- Front shell of a toy robot's right arm: slim above, bulky armour at the forearm. One per toy, 200,000 a year.
- Datum: shoulder axis along y; x outward, z up, arm hanging; y = 0 is the joint with the rear shell, front is -y.
- The trunk's round shoulder cover, 11 mm radius, fills the arm's top as it swings.
- A drive lever's flat tongue, 2.4 mm thick and 7.4 mm wide, lies centred on y = 0, with 4.76 mm holes at (0.8, -15.6) and (2.1, -32.5).
- The rear shell has 4.76 mm sockets on the same axes, y = 1.2 to 2.2.
- Two 2.3 × 8 mm tapping screws come through the rear shell on these axes, with their heads seated at y = 3.5.
- Hand at (1.8, -49.6): neck 10.2 mm across and 1.7 mm long, a flange of 11.8 mm above it, and a key 1.6 mm wide on the outward side.
- Two 0.8 mm wires run from wrist to shoulder.
- Load: 8 N sideways at the fingertip, z = -68.

The load enters at the hand and must leave through the tongue. Taking 8 N at a point 36 mm below the lower hole, with the holes 17 mm apart, gives 8 × 36 / 17 = 17 N on the upper hole and 25 N on the lower.

So two 4.6 mm bosses pass through the tongue and 1 mm into the rear shell's sockets. They carry that load directly, and screws from behind only clamp. A rib through each boss, 7.4 mm from end to end, stands out 1.4 mm on either side and supports the tongue at its front face, y = -1.2.

The shell is ABS, moulded with 1.5 mm walls and opening along y, so bosses, ribs and hollow all release without slides. The wrist is a half hole of 5.2 mm radius with a notch for the key: the flange can't pull through and the hand can't twist.

The top is cut to about 11.4 mm radius, which clears the shoulder cover by some 0.4 mm. The forearm carries a pad raised by 1 mm and two panels sunk by 0.45 mm.

CAD program (CadQuery, mm):

```python
"""Arm front right."""

import math
import cadquery as cq

WALL = 1.5
DRAFT = 1.0
RIB_DRAFT = 0.6
LEAD_IN = 0.3
LINE_W, LINE_DEPTH = 0.7, 0.45  # panel lines
CURVE = 1
LOBE_R = 11
UPPER_ARM = [(-4.5, -4, 10, 8.6), (-10, -7.4, 11.2, 10), (-15.5, -9.4, 10.9, 10.5), (-19.3, -8.2, 9.6, 9.6), (-21.8, -5, 7, 7.2)]
FOREARM = [(-19.6, -6.4, 7.4, 7.6), (-23.6, -8.7, 10, 9.9), (-28.5, -9.9, 11.1, 11.1), (-34, -10.9, 12.7, 12.4), (-39.3, -11.2, 14.3, 13.1), (-43.2, -9.7, 14.4, 12.6), (-46.8, -7.4, 12.7, 11)]
CUFF = [(-43.5, -8.2, 13.2, 11.3), (-49.6, -5.4, 9.4, 7.9)]
FIN = [(9.5, -2.6), (12.9, -7.4, CURVE), (15.9, -11.5), (13.8, -13.6), (10.6, -13.2), (4, -9)]
FIN_ROWS = [(-1, -8, 16, 8.6), (-15, -8, 17.5, 10.6)]
ARM_PAD, ARM_PAD_H, ARM_PAD_BEVEL = [(0, -26.6), (4.4, -26.6), (6.7, -34.6), (4.9, -39.2), (-0.3, -38.8), (-2.3, -34.3)], 1, 10
ARM_PANELS = [[(12.4, -25.2), (7.2, -27.2), (9.9, -34.9), (15.6, -38.4)], [(-7.4, -24.4), (-3.3, -24.9), (-5.9, -35.6), (-9.4, -36.6)]]  # sunk, beside the pad
ARM_LINE = [(8.8, -24.2), (5.6, -25.2), (-0.8, -25)]
WRIST = (1.8, CUFF[-1][0])
PILOT_D = 1.85
BOSS_R = 2.3
SPIGOT = 1
ARM_SCREWS = [(0.8, -15.6), (2.1, -32.5)]
TONGUE_T, TONGUE_W = 2.4, 7.4  # the flat of a lever, which the limb's halves close on
LIMB_GAP = 0.4  # between a limb and its lobe
HAND_NECK_R = 5.1
HAND_FLANGE_R = 5.9

FRONT, PAST = cq.Solid.makeBox(180, 60, 300, cq.Vector(-90, -60, -90)), 1.6


def slope(degrees):
    return math.tan(math.radians(degrees))


def body(rows, grow=0.0, n=2.0):
    """The front of a smooth solid along z through rows (z, x0, x1, depth), grown or shrunk all round. It reaches just past the parting, and its ends lean for draft."""
    sections, last = [], len(rows) - 1
    up = math.copysign(1, rows[-1][0] - rows[0][0])
    for k, (z, x0, x1, depth) in enumerate(rows):
        a, b = rows[max(k - 1, 0)], rows[min(k + 1, last)]
        rates = [way * (b[i] - a[i]) / (b[0] - a[0]) for i, way in ((1, -1), (2, 1), (3, 1))]
        end = up * ((k == last) - (k == 0))
        rise = grow * (end or -sum(r / math.hypot(1, r) for r in rates) / 3)
        left, right, front = (grow * math.hypot(1, r) + r * rise for r in rates)
        middle, half = (x0 - left + x1 + right) / 2, (x1 + right - x0 + left) / 2
        points = []
        for step in range(20):
            s, c = math.sin(math.radians(18 * step)), math.cos(math.radians(18 * step))
            r = (abs(s) ** n + abs(c) ** n) ** (-1 / n)
            y = (depth + front) * r * c
            points.append(cq.Vector(middle + half * r * s, y, z + rise + end * y * slope(DRAFT)))
        edge = cq.Edge.makeSpline(points, periodic=True, parameters=list(range(21)))
        sections.append(cq.Wire.assembleEdges([edge]))
    return cq.Solid.makeLoft(sections).intersect(FRONT.moved(cq.Location(cq.Vector(0, PAST, 0))))


def beside(points, by, closed=True):
    """The points moved to the right of their way."""
    out = []
    for k, p in enumerate(points):
        ways = []
        if closed or k > 0:
            a = points[k - 1]
            ways.append(cq.Vector(p[0] - a[0], p[1] - a[1], 0).normalized())
        if closed or k < len(points) - 1:
            b = points[(k + 1) % len(points)]
            ways.append(cq.Vector(b[0] - p[0], b[1] - p[1], 0).normalized())
        way = (ways[0] + ways[-1]) * (by / (1 + ways[0].dot(ways[-1])))
        out.append((p[0] + way.y, p[1] - way.x, *p[2:]))
    return out


def outline(points, y, grow=0.0):
    """The closed wire through points (x, z) at y."""
    area = sum(a[0] * b[1] - a[1] * b[0] for a, b in zip(points, points[1:] + points[:1]))
    points = beside(points, grow if area > 0 else -grow)
    path = cq.Workplane("XZ", origin=(0, y, 0)).moveTo(*points[0])
    via = None
    for p in points[1:]:
        if len(p) == 3:
            via = p[:2]
        elif via:
            path, via = path.threePointArc(via, p), None
        else:
            path = path.lineTo(*p)
    return path.close().val()


def prism(points, at=0.0, grow=0.0, draft=DRAFT, span=(3, -42)):
    """An outline drawn along y: true to size at y = at, and narrower toward -y by the draft."""
    return cq.Solid.makeLoft([outline(points, y, grow + (y - at) * slope(draft)) for y in span], True)


def box(x0, x1, z0, z1):
    return [(x0, z0), (x1, z0), (x1, z1), (x0, z1)]


def post(at, r, y0, y1, draft):
    """A round post or hole along y at (x, z), of radius r at y0, which widens toward y1 by the draft."""
    plane, length = cq.Plane((at[0], y0, at[1]), (0, 0, 1), (0, y1 - y0, 0)), abs(y1 - y0)
    return cq.Solid.makeCone(r, r + length * slope(draft), length).moved(plane.location)


def panel_line(points, at, under, reach):
    """The cutter of a panel line that lies near y = at, down to the body under it."""
    rim = beside(points, LINE_W / 2, False) + beside(points, -LINE_W / 2, False)[::-1]
    return prism(rim, at, draft=-RIB_DRAFT, span=(min(at + reach, -1), at - reach)).cut(under)


def boss(at, floor):
    """A screw boss that ends at the parting and is cored down to the wall. The lever's flat lies on two ribs beside it."""
    x, z = at
    ribs = prism(
        box(x - 0.5, x + 0.5, z - TONGUE_W / 2, z + TONGUE_W / 2),
        -TONGUE_T / 2,
        draft=-RIB_DRAFT,
        span=(-TONGUE_T / 2, floor - 1),
    )
    pilot = post(at, PILOT_D / 2, 0.1, floor - 2, -RIB_DRAFT)
    return post(at, BOSS_R, 0, floor, RIB_DRAFT).fuse(ribs).cut(pilot)


def boss_end(at, end):
    """What a front half's boss has past the parting."""
    return (
        cq.Workplane(obj=post(at, BOSS_R - 0.02, 0, end, -RIB_DRAFT))
        .edges(">Y")
        .chamfer(LEAD_IN)
        .cut(post(at, PILOT_D / 2 + 0.01, -1, end + 1, RIB_DRAFT))
    )


def arm_body(grow=0.0):
    limb = body(UPPER_ARM, grow, 2.3)
    if grow:
        elbow = prism(box(-6, 7.4, -26, -15), 0, grow, span=(PAST, -6.4 - grow))
        limb = limb.fuse(elbow)
    fin = prism(FIN, -5, grow * 0.85).intersect(body(FIN_ROWS, grow))
    limb = limb.fuse(body(FOREARM, grow, 2.2)).fuse(body(CUFF, grow, 2.2)).fuse(fin)
    return cq.Workplane(obj=limb).clean()


def arm_skin():
    skin = arm_body()
    sunk = body(FOREARM, -LINE_DEPTH, 2.2)
    for panel in ARM_PANELS:
        skin = skin.cut(prism(panel, -8, draft=-2, span=(1, -16)).cut(sunk))
    skin = skin.cut(panel_line(ARM_LINE, -9, sunk, 6))
    pad = prism(ARM_PAD, -13, draft=ARM_PAD_BEVEL, span=(-8, -16)).intersect(body(FOREARM, ARM_PAD_H, 2.2))
    return skin.union(pad).intersect(FRONT)


def lobe_socket():
    """The round gap between a limb and its lobe."""
    return post((0, 0), LOBE_R + LIMB_GAP - 0.05, 3, -30, RIB_DRAFT)


def wrist_notch():
    """For the hand's neck and its key."""
    x, z = WRIST
    key = prism(box(x, x + HAND_FLANGE_R + 0.1, z - 0.9, z + 1.8), -0.9, span=(2, -0.9))
    return (
        cq.Workplane(cq.Plane((x, 0, z - 1), (0.6, 0.8, 0), (0, 0, 1)))
        .circle(HAND_NECK_R + 0.1)
        .extrude(2.9)
        .union(key)
    )


core = arm_body(-WALL)
for at in ARM_SCREWS:
    core = core.cut(boss(at, -16))

arm = arm_skin().cut(core).cut(lobe_socket()).cut(wrist_notch())
for at in ARM_SCREWS:
    arm = arm.union(boss_end(at, TONGUE_T / 2 + SPIGOT))

result = arm
```
